- Carries the flange drive along a robot's forearm, inside a rotating tube of 65 mm bore.
- Datum: the floor of the front socket.
- Front: a 19 mm socket, 35 mm deep, slotted for a 6 x 6 x 20 key. The shaft must slide in it, with 2 mm of end play for heat.
- Rear: a gear wheel of 19 mm bore, tight, from 1,604 to 1,642 mm, with the same size of key.
- Two steady bearings of 20 mm bore, at 525 and 1,075 mm; each is 38 mm long with its collar.
- A lip seal for 20 mm runs at 1,599 to 1,603 mm.
- 12 N m steady, 38 peak, up to 2,900 rpm. Behind it a 41:1 reducer turns the flange.
- Yearly need: 400.

Ground C45 bar of 20 mm is already the size that bearings and seal want, so I saw it to 1,640 mm and machine only the ends and key seats. Peak torque twists it by 38,000 x 1,640 / (80,000 x 15,700) = 0.05 rad, or 2.8°. Behind 41:1 that is 0.07° at the flange, which is acceptable.

Held only at its ends, a 20 mm rod this long would whirl near 950 rpm. The two steady bearings cut it into spans of about 550 mm, which by the same formula stand about 8,000.

Both ends are ground to 19 mm: 0.04 loose in front to slide, 0.03 tight at the rear for the wheel. Being smaller than 20, they also let bearings and seal pass without scoring, and short cones lead these up to size. The seal's land is hardened. Both key seats are 3.5 mm deep.

The model, in FreeCAD:

```python
"""Inner shaft, along z with its front end down. The brief's datum, the floor of the front socket, lies at z = 155."""

import FreeCAD as App
import Part
from FreeCAD import Vector

FOREARM_LENGTH = 1660
PRESS = 0.02
TIGHT = 0.03
SLIP = 0.04
UP = Vector(0, 0, 1)
REAR = Vector(1, 0, 0)


def spun(corners):
    """An outline in (radius, height) revolved about the z axis."""
    points = [Vector(radius, 0, z) for radius, z in corners]
    face = Part.Face(Part.makePolygon(points + points[:1]))
    return face.revolve(Vector(0, 0, 0), UP, 360)


def key_seat(diameter, middle, width, length, depth):
    """A round-ended slot in the +x side of a shaft that lies along z."""
    floor = (diameter + TIGHT) / 2 - depth
    radius = width / 2
    low, high = middle - length / 2, middle + length / 2
    a = Vector(floor, -radius, low + radius)
    b = Vector(floor, radius, low + radius)
    c = Vector(floor, radius, high - radius)
    d = Vector(floor, -radius, high - radius)
    wire = Part.Wire([
        Part.Arc(a, Vector(floor, 0, low), b).toShape(),
        Part.LineSegment(b, c).toShape(),
        Part.Arc(c, Vector(floor, 0, high), d).toShape(),
        Part.LineSegment(d, a).toShape(),
    ])
    return Part.Face(wire).extrude(REAR * (depth + 1))  # runs out past the shaft's surface


# Medium key, DIN 6885 A, with the depth of its seat in the shaft
KEY_WIDTH = 6
KEY_LENGTH = 20
KEY_IN_SHAFT = 3.5


def seat(diameter, start):
    return key_seat(diameter, start + KEY_LENGTH / 2, KEY_WIDTH - PRESS, KEY_LENGTH, KEY_IN_SHAFT)  # P9


ROD_SEAT = 19
SOCKET_SPAN = (155, 190)
INNER_ROD = 20
END_PLAY = 2
STUB_END, ROLL_WHEEL_AT, INNER_END = (FOREARM_LENGTH + x for x in (98, 99, 137))
ROD_START = SOCKET_SPAN[0] + END_PLAY
ROD_JOURNALS = [  # (radius, z); their ramps lead the steady bearings and the seal on, and the roll wheel is pressed flush with the end
    [((ROD_SEAT - SLIP) / 2, ROD_START), ((ROD_SEAT - SLIP) / 2, SOCKET_SPAN[1] + END_PLAY), (INNER_ROD / 2, SOCKET_SPAN[1] + END_PLAY + 2)],
    [(INNER_ROD / 2, STUB_END), ((ROD_SEAT + TIGHT) / 2, ROLL_WHEEL_AT), ((ROD_SEAT + TIGHT) / 2, INNER_END)],
]
INNER_SHAFT_KEYS = [seat(ROD_SEAT, start) for start in (ROD_START + 8, ROLL_WHEEL_AT + 6)]

shaft = spun([(0, ROD_START), *ROD_JOURNALS[0], *ROD_JOURNALS[1], (0, INNER_END)])
for slot in INNER_SHAFT_KEYS:
    shaft = shaft.cut(slot)

result = shaft
Part.show(result)
```
